- Holds a servo's potentiometer and the small pinion that drives it at the right distance, under the gear deck.
- Datum: middle of the case's underside, z up, mm.
- Deck underside at z 23.7, with two round recesses, 4.1 across and 0.5 deep, at (7.2, ±6.1). A 2 x 6 tapping screw comes down through each, head at z 25.1.
- Potentiometer axis at x 3.45, y 0: body 9 x 9, mounting face at z 16.7, M5 bush 3 long, nut 1.4 thick, locating peg of 1 at (−2.9, +2.9) from the axis.
- Pinion axis at x 9.75, y 0: pivot 1.95 across and 1.3 long, shoulder at z 18.0.
- The potentiometer's wheel, 8.3 across, turns between z 19.9 and 22.7.
- The motor's holder reaches x −1.15.
- The case's side walls stand at y ±8.5.
- Loads: only the wiper's drag. Play here becomes position error.
- Yearly need: 20,000.

The distance between the two axes decides how well the servo reads its position, so both holes lie in one plate. It is injection moulded in PBT-GF30, which is stiff and hardly moves in damp air.

The plate is 1.3 mm thick. With the 1.4 mm nut that uses 2.7 of the 3 mm bush. The pivot hole is reamed to 2.0 mm, which leaves 0.05 of play. The bush and peg holes are 0.1 mm large, so the potentiometer can be slid into close mesh before its nut is tightened.

Two posts, 4 mm thick at the top, stand clear of the wheel and enter the deck's recesses, which locate the carrier. Their 1.6 mm pilot holes are 6.5 deep, and the screws enter them by 5.1 mm. The plate widens into a cross-bar under the posts. The plate's end at x −1.05 just clears the motor's holder.

Plate, posts and holes are formed in one mould half.

CAD program (OpenSCAD, mm):

```openscad
// Feedback carrier.

$fn = 96;
eps = 0.01;

SCREW_PILOT = 1.6;
CARRIER_SCREW_L = 6;
LEAD_IN = 0.3;  // half of this is the chamfer on the posts' tops and their pilot holes
FEEDBACK_MESH = [0.3, 16, 26, 0.2, 20, 0.02];  // with the pivot's play it loses 1.4 degrees of the output, inside the dead band

function centres(mesh) = mesh[0] * (mesh[1] + mesh[2]) / 2;

OUTPUT_X = 9.75;
POT_X = OUTPUT_X - centres(FEEDBACK_MESH);
DECK_Z = 25.1;
DECK_T = 1.4;
PIVOT_BORE = 2;
CARRIER_Z = 16.7;
CARRIER_T = 1.3;
CARRIER_W = 9;
POST_X = 7.2;
POST_Y = 6.1;
POST_D = 4;
POST_SPIGOT = 0.5;
POT_W = 9;
POT_BUSH_D = 5;
POT_PLAY = 0.1;  // in the carrier: the potentiometer is slid into mesh before its nut is tightened
POT_PEG_D = 1;
POT_PEG_AT = [-2.9, 2.9];

plate_top = CARRIER_Z + CARRIER_T;
post_top = DECK_Z - DECK_T + POST_SPIGOT;

module plate() {
    left = POT_X - POT_W / 2;
    length = OUTPUT_X + PIVOT_BORE + 0.5 - left;
    translate([0, 0, CARRIER_Z])
        linear_extrude(CARRIER_T) {
            translate([left, -CARRIER_W / 2])
                offset(r = 1) offset(delta = -1)
                    square([length, CARRIER_W]);
            hull()
                for (side = [-1, 1])
                    translate([POST_X, side * (POST_Y - 0.05)])
                        circle(d = POST_D + 0.5);
        }
}

// Tapered, with a chamfered top; its foot is sunk into the plate.
module post() {
    h = post_top - plate_top;
    r = POST_D / 2;
    c = LEAD_IN / 2;
    translate([0, 0, plate_top])
        rotate_extrude()
            polygon([
                [0, -CARRIER_T / 2],
                [r + 0.1, -CARRIER_T / 2],
                [r + 0.1, 0],
                [r + 0.1 * c / h, h - c],
                [r - c, h],
                [0, h]
            ]);
}

module pilot_hole() {
    depth = CARRIER_SCREW_L + 0.5;
    r = SCREW_PILOT / 2;
    c = LEAD_IN / 2;
    translate([0, 0, post_top - depth])
        cylinder(r = r, h = depth + eps);
    translate([0, 0, post_top - c])
        cylinder(r1 = r, r2 = r + c + eps, h = c + eps);
}

difference() {
    union() {
        plate();
        for (side = [-1, 1])
            translate([POST_X, side * POST_Y, 0])
                post();
    }
    for (side = [-1, 1])
        translate([POST_X, side * POST_Y, 0])
            pilot_hole();
    for (hole = [
        [POT_X, 0, POT_BUSH_D + POT_PLAY],
        [OUTPUT_X, 0, PIVOT_BORE],
        [POT_X + POT_PEG_AT[0], POT_PEG_AT[1], POT_PEG_D + POT_PLAY]
    ])
        translate([hole[0], hole[1], CARRIER_Z - eps])
            cylinder(d = hole[2], h = CARRIER_T + 2 * eps);
}
```
